Sixty control cabinets a year need a rear wall. It carries about 1.5 kg of 24 V gear, and the cabinet hangs on a machine frame by it. Datum: middle of the cabinet, y across, z up, in mm.

- The folded shell that it closes is 1,197 × 497 inside, with 1.5 mm walls.
- Frame: four welded tabs with M4 threads at y ±538, z 186 and −188. Their positions vary by a few tenths.
- Mounting rail: M4 screws at y ±200, z 80.
- Relay board: M3 standoffs at y 110 and 210, z −130 and −70.
- A cable bundle leaves through a 90 mm grommet at (−120, −100).
- Gear is fitted from inside the cabinet, whose inner face must stay flat. Behind the gear there is open space.

I make the wall from 1.5 mm DC01, the shell's own thickness, so that the two weld together without one burning through first. It is a flat laser-cut blank that fills the shell's opening and squares it up for welding. It measures 1,196 × 496 mm. At the opening's own 1,197 × 497 mm there would be no gap, and a folded shell that comes out a few tenths small wouldn't take it. The smaller blank leaves 0.5 mm all round, which the weld bridges.

The four holes for the frame tabs are 5 mm. An M4 screw then has 0.5 mm all round, which takes up the error of the welded tabs.

The sheet is too thin to tap, so the rail gets two 5.4 mm holes for M4 clinch nuts and the board four 4.2 mm holes for M3. The nuts go in from the rear, where there is room for their heads, and the inner face stays flat. The 90 mm cable hole takes its grommet directly.

The model, in CadQuery:

```python
"""Cabinet back, lying flat: x is the brief's y, y is its z, and the inner face is on z = 0 with the origin in its middle."""

import cadquery as cq

CLINCH_HOLE = {3: 4.2, 4: 5.4, 5: 6.4}
DEPTH = 1200
DECK = 500
TUBE = 50
SHEET, DECK_PLATE = 1.5, 2
WELD_GAP = 0.5  # all round, for a shell that is folded slightly small
FRAME_TOP = DECK - DECK_PLATE
OPENING = FRAME_TOP - 2 * TUBE
TAB_HOLE = 12
SIDE_BAY = DEPTH - 2 * TUBE
PANEL_Z = FRAME_TOP / 2
CONTROL_RAIL = (600, 330)
DIN_RAIL = 420
DUCT_Y = dict(front=260, middle=480, rear=910)
BOARD_AT = (760, 150)
BOARD_HOLES = (50, 30)
CABINET_HOLE = (DUCT_Y["middle"], 150, 90)


def corners(a, b):
    return [(i * a, k * b) for i in (-1, 1) for k in (-1, 1)]


def panel_screws(bay):
    return corners(bay / 2 - TAB_HOLE, OPENING / 2 - TAB_HOLE)


CABINET_SCREWS = {4: [(CONTROL_RAIL[0] + s * (DIN_RAIL / 2 - 10), CONTROL_RAIL[1]) for s in (-1, 1)], 3: [(BOARD_AT[0] + u, BOARD_AT[1] + v) for u, v in corners(*BOARD_HOLES)]}

# The holes are placed in the brief's y and z, from the corner of the frame
result = (
    cq.Workplane("XY")
    .box(DEPTH - 2 * (SHEET + WELD_GAP), DECK - 2 * (SHEET + WELD_GAP), SHEET, centered=(True, True, False))
    .faces(">Z")
    .workplane(origin=(-DEPTH / 2, -DECK / 2, 0))
    .pushPoints([(DEPTH / 2 + u, PANEL_Z + v) for u, v in panel_screws(SIDE_BAY)])
    .hole(5)
    .pushPoints([CABINET_HOLE[:2]])
    .hole(CABINET_HOLE[2])
)
for m, group in CABINET_SCREWS.items():
    result = result.pushPoints(group).hole(CLINCH_HOLE[m])
```
